This is the first gear of a micro servo, turning at 19,000 rpm on a small motor that gives 0.75 mN m at stall. The motor's 0.7 mm shaft stands 2.4 mm above its face, past a nose 0.5 mm high, and has ten knurl ridges, 0.78 mm over the crests, from 0.9 to 2.1 mm up. It drives an acetal wheel of 30 teeth (module 0.2, 20 degrees, shift -0.55) at 3.8 mm centres and a ratio of 30:8, whose 0.8 mm face starts 1.1 mm above the motor; a roof lies at 3.7 mm. The yearly quantity is 200,000.

With 8 teeth at 20 degrees a standard form would be undercut, so the profile is shifted out by 0.55 modules. That matches the wheel's -0.55 and keeps the centres at 3.8 mm. The tooth force at stall is only 0.75 / 0.8 = 0.94 N.

The press fit is the harder matter. Between the 0.68 mm bore and the tooth roots there is 0.29 mm of wall, and the knurl's crests are 0.1 mm larger than the bore. Nylon stretches over them where a more brittle plastic could split, and against an acetal wheel it makes an unlike pair that wears well.

The bore is blind and 1.7 mm deep, so the shaft's tip sets the height: the 2.6 mm pinion runs from 0.7 to 3.3 mm above the motor. The knurl then grips behind the whole working face. The closed end is 0.9 mm thick and takes one gate at its centre, so the plastic reaches all the teeth evenly.

The model, in CadQuery:

```python
"""Motor pinion."""

import math
import cadquery as cq

SIDE_PLAY = 0.05
FULL = (20, 2.25)
TOOTH_THINNING, ROOT_ROUND = 0.01, 0.4  # the second in modules
MOTOR_PINION = (0.2, 8, 0.55, 0.85, FULL)
PINION_H = 2.6
PINION_CAP = 0.9
PINION_BORE = 0.68
DIMPLE_D, DIMPLE_DEPTH = 0.9, 0.2  # the gate breaks off on the floor of a dimple, below the end face


def polar(r, degrees):
    return (r * math.cos(math.radians(degrees)), r * math.sin(math.radians(degrees)))


def tip_radius(gear):
    module, count, shift, addendum, _ = gear
    return module * (count / 2 + shift + addendum)


def root_radius(gear):
    module, *_, (_, depth) = gear
    return tip_radius(gear) - depth * module


def teeth(gear, z, first_tooth):
    """An involute spur outline with full-round roots at height z, with one tooth at the angle first_tooth."""
    module, count, shift, _, (pressure_angle, _) = gear
    alpha = math.radians(pressure_angle)
    base, root, tip = module * count / 2 * math.cos(alpha), root_radius(gear), tip_radius(gear)
    at_pitch = (math.pi / 2 + 2 * shift * math.tan(alpha) - TOOTH_THINNING / module) / count

    def half_tooth(r):
        roll = math.acos(min(base / r, 1))
        return math.degrees(at_pitch + math.tan(alpha) - alpha - math.tan(roll) + roll)

    heel, pitch = root + ROOT_ROUND * module, 360 / count
    start = max(base, heel)
    radii = [start + (tip - start) * f for f in (0, 0.12, 0.35, 0.65, 1)]
    plan = cq.Workplane("XY", origin=(0, 0, z)).moveTo(*polar(heel, first_tooth - half_tooth(heel)))
    for k in range(count):
        middle = first_tooth + k * pitch
        if heel < base:
            plan = plan.lineTo(*polar(base, middle - half_tooth(base)))
        plan = plan.spline([polar(r, middle - half_tooth(r)) for r in radii[1:]], includeCurrent=True)
        plan = plan.threePointArc(polar(tip, middle), polar(tip, middle + half_tooth(tip)))
        plan = plan.spline([polar(r, middle + half_tooth(r)) for r in radii[-2::-1]], includeCurrent=True)
        if heel < base:
            plan = plan.lineTo(*polar(heel, middle + half_tooth(heel)))
        plan = plan.threePointArc(polar(root, middle + pitch / 2), polar(heel, middle + pitch - half_tooth(heel)))
    return plan.close()


def hole(d, z_mouth, z_end, lead_in):
    """A pin hole along z with a chamfered mouth, as a solid to subtract."""
    way = math.copysign(lead_in, z_end - z_mouth)
    return (
        cq.Workplane("XZ")
        .polyline([(0, z_mouth), (d / 2 + lead_in, z_mouth), (d / 2, z_mouth + way), (d / 2, z_end), (0, z_end)])
        .close()
        .revolve(360, (0, 0), (0, 1))
    )


def dimple():
    """The recess round a pin gate in the face z = 0, as a solid to subtract."""
    return cq.Workplane(obj=cq.Solid.makeCone(DIMPLE_D / 2, DIMPLE_D / 2 - DIMPLE_DEPTH / 2, DIMPLE_DEPTH))


# Closed end on z = 0; it is pressed over the knurl until the motor shaft meets the floor of its bore
result = (
    teeth(MOTOR_PINION, 0, 180)
    .extrude(PINION_H)
    .cut(hole(PINION_BORE, PINION_H, PINION_CAP, SIDE_PLAY))
    .cut(dimple())
)
```
